We need 2,000 joint pins a year for the fingers and thumbs of a prosthetic hand. Each joint is a middle piece, 8 mm wide in aluminium or 11.2 mm in nylon, between two nylon cheeks, all with 3.0 mm holes. The cheeks' outer faces have recesses 6.1 mm across, whose floors stand 15.6 mm apart. The joint swings up to 100 degrees, slowly and without seals or grease, in sweat and household dust. The worst load is a heavy bag, which pushes the 8 mm middle piece sideways against the cheeks with about 270 N. The pin must not work its way out or pinch the joint, and a workshop must be able to remove it with hand tools.

Sweat calls for stainless, and dry rubbing for a hard, smooth surface. I turn the pin from 420, harden it to 32 HRC, which keeps the threaded end tough, and grind the shank.

- The shank is 2.96 mm in the 3.0 mm holes.
- One end has a 5.5 mm head, 1.2 mm high, with a 1.5 mm hexagon. The other end is tapped M2, 5 mm deep, for a screw with the same head and a locking patch on its thread. The swinging joint could work a plain screw loose, and the pin would follow.
- The shank is exactly 15.6 mm long. The screw tightens on the pin's own end, so the cheeks are held but not squeezed.
- Each cheek takes 135 N, about 4 mm from the centre of the load on its half of the middle piece. That bends the pin with 540 N mm at most. Even where it is drilled 1.6 mm, its section of 2.3 mm³ sees no more than about 230 MPa, which this steel carries easily.

The model, in FreeCAD:

```python
"""Pivot pin."""

import math

import FreeCAD as App
import Part
from FreeCAD import Vector

PIVOT_D, PIVOT_GRIP, PIVOT_HEAD, PIVOT_HEAD_H, PIVOT_THREAD, PIVOT_KEY = 3, 15.6, 5.5, 1.2, 5, 1.5
RUN_PLAY = 0.04


def rod(d, z0, z1):
    return Part.makeCylinder(d / 2, z1 - z0, Vector(0, 0, z0))


def turned(profile):
    """A piece of revolution about z from its (diameter, z) corners."""
    points = [Vector(d / 2, 0, z) for d, z in profile]
    face = Part.Face(Part.makePolygon(points + points[:1]))
    return face.revolve(Vector(0, 0, 0), Vector(0, 0, 1), 360)


def hexagon(across, z0, z1):
    r = across / 2 / math.cos(math.radians(30))
    points = [Vector(r * math.cos(math.radians(60 * i)), r * math.sin(math.radians(60 * i)), z0) for i in range(6)]
    face = Part.Face(Part.makePolygon(points + points[:1]))
    return face.extrude(Vector(0, 0, z1 - z0))


PIVOT_PIN = [(0, PIVOT_HEAD_H), (PIVOT_HEAD - 0.8, PIVOT_HEAD_H), (PIVOT_HEAD, PIVOT_HEAD_H - 0.4), (PIVOT_HEAD, 0), (PIVOT_D - RUN_PLAY, 0),
             (PIVOT_D - RUN_PLAY, 0.2 - PIVOT_GRIP), (PIVOT_D - 0.4, -PIVOT_GRIP), (0, -PIVOT_GRIP)]

pin = turned(PIVOT_PIN)
pin = pin.cut(rod(2, -PIVOT_GRIP, PIVOT_THREAD - PIVOT_GRIP))
pin = pin.cut(rod(1.6, -PIVOT_GRIP, PIVOT_THREAD + 1 - PIVOT_GRIP))
pin = pin.cut(hexagon(PIVOT_KEY, 0, PIVOT_HEAD_H))

result = pin.removeSplitter()
Part.show(result)
```
